Torque for an antenna positioner's elevation axis passes through this part, from a worm wheel's hub into an aluminium cross beam, which it also carries at one end. Taking the beam's end face as zero and outward as positive, the beam has a 25 mm bore 40 deep that clamps by a slit, a 25 × 47 × 12 bearing sits at 4 to 16 mm, and the hub, bore 25, at 16 to 75 mm, followed by an M20 × 1 nut 9 high; beam and hub have 8 mm keyways, in line with each other, for keys 25 long, centred at −20 and 49 mm. It must pass through a 41 mm hole beside the bearing, with about 200 N of radial load from the beam, about 470 N from the worm's push on its wheel at 51 mm, 20 N m in service and 45 N m against the stops; 20 a year are made.

Both neighbours have 25 mm bores, so the shaft is 25 mm nearly all along and 125 mm long. Between beam and bearing stands a collar, 31 mm across and 4 long. It sets the gap, gives the inner ring its shoulder, and still passes the 41 mm hole.

Torque goes through two keys, so it doesn't depend on the clamp's friction. At 45 N m a key carries 45 / 0.0125 = 3,600 N. On the beam's side that is 71 MPa over 51 mm², which its aluminium stands. The keyways are 4 mm deep; even a 21 mm core would see only 25 MPa in torsion. The worm's push, 41 mm beyond the bearing's middle, adds 470 × 0.041 = 19 N m of bending, or 13 MPa at 25 mm. Against the stops, whose own push joins it, that can grow fourfold to about 50 MPa, which C45 stands too.

It is turned from C45, keyed, and ground where it fits: 0.01 mm over under the bearing, 0.02 mm under in beam and hub, so both slide on. Behind the M20 thread is a run-out groove.

CAD program (CadQuery, mm):

```python
"""Drive trunnion. Its z points outward; z = 0 lies 21 mm outside the beam's end face."""

import cadquery as cq

LEAD_IN = 0.5
RELIEF = (2, 0.8)  # width and depth of the groove behind a thread, in pitches
SLIP = 0.02  # off a shaft that slides into its hub
GRIP = 0.01  # on a journal that carries a bearing's inner ring (m5)
HEAD_BEARING = (25, 47, 12)  # 6005: bore, outside, width
SMALL_KEY = (8, 7, 25, 4)  # DIN 6885 A: width, height, length, depth in the shaft
HUB_NUT = (20, 1, 32, 9)  # thread, pitch, outside, height
YOKE_W = 316
UPRIGHT_T = 16
BASE_W = YOKE_W - 2 * UPRIGHT_T
HEAD_SEAT = 14
BEAM_L = BASE_W - 4
TRUNNION_IN, COLLAR_D = 40, 31
HUB_TOP = 54
HUB_KEY_Z = 28
BOX_T = 3


def stepped(start, steps):
    """The (radius, z) line of a shaft: steps are (diameter, z where it ends), and each edge has its lead-in."""
    line = [(steps[0][0] / 2 - LEAD_IN, start), (steps[0][0] / 2, start + LEAD_IN)]
    for (d, z), (next_d, _) in zip(steps, steps[1:]):
        r, next_r = d / 2, next_d / 2
        if abs(next_r - r) <= LEAD_IN:
            line += [(r, z), (next_r, z + LEAD_IN)]
        elif next_r > r:
            line += [(r, z), (next_r - LEAD_IN, z), (next_r, z + LEAD_IN)]
        else:
            line += [(r, z - LEAD_IN), (r - LEAD_IN, z), (next_r, z)]
    d, end = steps[-1]
    return line + [(d / 2, end - LEAD_IN), (d / 2 - LEAD_IN, end)]


def turned(outside):
    """Revolves the section between such a line and the axis about z."""
    section = [(0, outside[0][1])] + outside + [(0, outside[-1][1])]
    return cq.Workplane("XZ").polyline(section).close().revolve(360, (0, 0, 0), (0, 1, 0))


def relief(m, pitch, start):
    """The run-out groove behind a thread."""
    return (
        cq.Workplane("XY")
        .workplane(offset=start)
        .circle(m / 2)
        .circle(m / 2 - RELIEF[1] * pitch)
        .extrude(RELIEF[0] * pitch)
    )


def key_seat(key, shaft_d, z):
    """A closed keyway on the +x side of a shaft."""
    width, height, length, depth = key
    return (
        cq.Workplane("YZ")
        .workplane(offset=shaft_d / 2 - depth)
        .center(0, z)
        .slot2D(length, width, 90)
        .extrude(height)
    )


JOURNAL = (-BOX_T - HEAD_SEAT, -BOX_T - HEAD_SEAT + HEAD_BEARING[2])
BEAM_END = (BEAM_L - YOKE_W) / 2 - BOX_T
HUB_THREAD, HUB_END = HUB_TOP - 1, HUB_TOP + HUB_NUT[3] + 1
HUB_STEPS = [(HEAD_BEARING[0] + GRIP, JOURNAL[1]), (HEAD_BEARING[0] - SLIP, HUB_THREAD), (HUB_NUT[0], HUB_END)]
BEAM_STEPS = [(HEAD_BEARING[0] - SLIP, BEAM_END), (COLLAR_D, JOURNAL[0])]
DRIVE_TRUNNION_OUTSIDE = stepped(BEAM_END - TRUNNION_IN, BEAM_STEPS + HUB_STEPS)
TRUNNION_KEYS = (BEAM_END - TRUNNION_IN / 2, HUB_KEY_Z)

trunnion = turned(DRIVE_TRUNNION_OUTSIDE).cut(relief(*HUB_NUT[:2], HUB_THREAD))
for z in TRUNNION_KEYS:
    trunnion = trunnion.cut(key_seat(SMALL_KEY, HEAD_BEARING[0], z))

result = trunnion
```
